Between the flat deck of a window robot's cover, at z 72 mm, and a 2 mm panel whose underside lies at z 78, a frame has to close the gap and let the fan breathe out. The panel is 185 x 76 mm with round ends and slightly barrelled sides, and its screws clamp the frame. From the panel's middle, y lengthwise, 2 l/s of damp air rises through a deck opening that spans y ±18.9; openings over electrics begin at y 21.9 and y -52 and must stay out of that air. A 3.5 mm lead leaves through the -y end, its centre at z 74. The robot works in spray, and 100,000 are built a year.

The frame is a duct as much as a trim, so it is moulded in ABS with its vents and partitions in one piece. It needs no screws of its own: a ledge 1.2 mm wide carries the panel's edge, and a 1.4 mm band surrounds it.

Two fences, up to 1.3 mm thick, cross the frame at y -36 and y 19.8. Inside the frame, they shut the exhaust off from the openings on either side. Three notches in each long side lie between them, each 14 x 3.2 mm. Together they give about 265 mm², so 2 l/s leaves at some 7.5 m/s. The same notches continue beyond the fences, at y -45, 27 and 45, but these six are blind, with 1.2 mm of wall left behind each. Right through, they would let spray, and exhaust from the nearest vent 4 mm away, enter there and reach the openings over the electrics; the pair at y 27 would also cut 0.45 mm off the fence's foot.

The outline is widest at z 76, 188 x 79 mm, and draws in by 2 mm at the foot, so the vents lie under an overhang. The mould parts at this widest line. A notch 4.5 mm wide at the -y end lets the lead out.

The model, in build123d:

```python
"""Panel rim."""

import math
from build123d import *

PANEL = (94, 36, 39.5)
DRAFT = 1
SEAT_DRAFT = 0.6  # ribs, bores and slots
DECK_Z = 72
TOP_Z = 80
PANEL_T, RIM_WIDTH = 2, 1.4
PANEL_UNDER = TOP_Z - PANEL_T
RIM_WIDEST_Z, RIM_TOP, RIM_OVERHANG = 76, 79.7, 2
VENT_Y, VENT_L, VENT_H = (-45, -27, -9, 9, 27, 45), 14, 3.2
BLIND_WALL = 1.3  # left behind the notches beyond the fences, measured level; 1.2 square to its slope
FENCE_Y, FENCE_T = (-36, 19.8), 1.3
LEAD_D = 3.5
CUT = Mode.SUBTRACT


def lean(height, draft=DRAFT):
    return abs(height) * math.tan(math.radians(draft))


def plan(z, half, end, middle, inset=0):
    """The frame's outline, drawn in by the inset: two round ends joined by barrelled tangent arcs."""
    half, end, middle = half - inset, end - inset, middle - inset
    touch = 2 * math.atan((end - middle) / (half - end))
    x, y = end * math.cos(touch), half - end - end * math.sin(touch)
    arcs = [((x, y), (0, half), (-x, y)), ((-x, y), (-middle, 0), (-x, -y)), ((-x, -y), (0, -half), (x, -y)), ((x, -y), (middle, 0), (x, y))]
    return Face(Wire([Edge.make_three_point_arc(*[(*p, z) for p in arc]) for arc in arcs]))


def bars(places, z0, z1, size, draft=SEAT_DRAFT, mode=Mode.ADD):
    """Oblong ribs or slots, of that size at z0 and narrowing toward z1."""
    for x, y in places:
        ends = [(z0, 0), (z1, 2 * lean(z1 - z0, draft))]
        loft([Face.make_rect(size[0] - less, size[1] - less, Plane((x, y, z))) for z, less in ends], ruled=True, mode=mode)


def rim_notches(mode=CUT):
    """Exhaust vents and the way out for the lead, in the foot of the panel's rim."""
    bars([(0, y) for y in VENT_Y if FENCE_Y[0] < y < FENCE_Y[1]], DECK_Z, DECK_Z + VENT_H, (2 * PANEL[2] + 4, VENT_L), 3, mode)
    bars([(0, -PANEL[0] + 2)], DECK_Z, RIM_WIDEST_Z, (LEAD_D + 1, 12), 3, mode)


with BuildPart() as inside:
    loft([plan(DECK_Z, *PANEL, RIM_OVERHANG + 2.6), plan(PANEL_UNDER, *PANEL, RIM_WIDTH + 1.2)], ruled=True)
    # two fences keep the damp exhaust from the deck's other openings
    bars([(0, y) for y in FENCE_Y], DECK_Z, PANEL_UNDER, (2 * PANEL[2], FENCE_T), mode=CUT)
with BuildPart() as blind:
    # beyond the fences the notches stop short of the inside, to keep spray and exhaust out
    bars([(0, y) for y in VENT_Y if not FENCE_Y[0] < y < FENCE_Y[1]], DECK_Z, DECK_Z + VENT_H, (2 * PANEL[2] + 4, VENT_L), 3)
    loft([plan(DECK_Z, *PANEL, RIM_OVERHANG + 2.6 - BLIND_WALL), plan(PANEL_UNDER, *PANEL, RIM_WIDTH + 1.2 - BLIND_WALL)], ruled=True, mode=CUT)
with BuildPart() as rim:
    loft([plan(RIM_WIDEST_Z, *PANEL), plan(RIM_TOP, *PANEL, 0.1)], ruled=True)
    fillet(rim.edges().group_by(Axis.Z)[-1], 0.7)
    loft([plan(DECK_Z, *PANEL, RIM_OVERHANG), plan(RIM_WIDEST_Z, *PANEL)], ruled=True)
    add(inside.part, mode=CUT)
    extrude(plan(PANEL_UNDER, *PANEL, RIM_WIDTH), PANEL_T, mode=CUT)
    rim_notches()
    add(blind.part, mode=CUT)

result = rim.part
```
